The folding legs of a seabed drilling rig swing on 60 mm pins, which must not turn in their lugs. Each end of a pin carries a round head, 72 mm across and 8 mm high, with a flat 31 mm from the pin's axis. At one end this head is a separate cap, held to the pin by one M16 bolt. The lug plate under the head has two M10 threads on the flat's side, 45 mm out from the axis and 40 mm to either side of it. Under the full load of 165 kN, friction in the bushes can twist the pin with 500 N m. Design what holds the head by its flat, in seawater; 80 are needed a year.

A straight edge against the flat is enough, so this is a plain plate, laser-cut from stainless steel 316 and left unpainted. It measures 45 by 110 mm and is 8 mm thick, level with the head, so it bears over nearly all of the flat's height.

The edge stands 0.3 mm off the flat. It goes on without fitting, and the pin can turn only about one degree before it is stopped.

The flat's corner then pushes 18 mm off centre with 500 / 0.0183 = 27 kN. Two bolts are needed, and the nearer one takes about 20 kN, or 340 MPa on 58 mm². That leaves little margin, and the keeper at the cap's end cannot be counted on, since the cap holds the pin only by the friction under its bolt. The push also sets the plate's width: the nearer bolt's 20 kN, 21.7 mm from the push, bends it with about 430 N m. On a plate 28 mm wide that would be 410 MPa, and 316 yields at about 205 MPa; at 45 mm it is 160 MPa. Most of this width lies beyond the bolts, on the side away from the pin. The 11 mm holes leave 8 mm of metal toward the pin. Corners are rounded to 8 mm.

The part in build123d (millimetres):

```python
"""Pin keeper. About the pin that it holds."""

from build123d import *

CLEAR = {3: 3.4, 4: 4.5, 5: 5.5, 6: 6.6, 8: 9, 10: 11, 12: 13.5, 16: 17.5, 20: 21}  # clearance holes by thread
PIN_HEAD = 8
PIN_FLAT, PIN_KEEPER, PIN_KEEPER_BOLTS = 31, (45, 110), ((45, -40), (45, 40))  # a keeper plate lies against a flat on the head and on the cap, so that neither turns


def holes(points, d):
    """Round holes in the open sketch."""
    with Locations(*points):
        Circle(d / 2, mode=Mode.SUBTRACT)


with BuildPart() as keeper:
    with BuildSketch():
        with Locations((PIN_FLAT + PIN_KEEPER[0] / 2 + 0.3, 0)):
            RectangleRounded(*PIN_KEEPER, 8)
        holes(PIN_KEEPER_BOLTS, CLEAR[10])
    extrude(amount=PIN_HEAD)

result = keeper.part
```
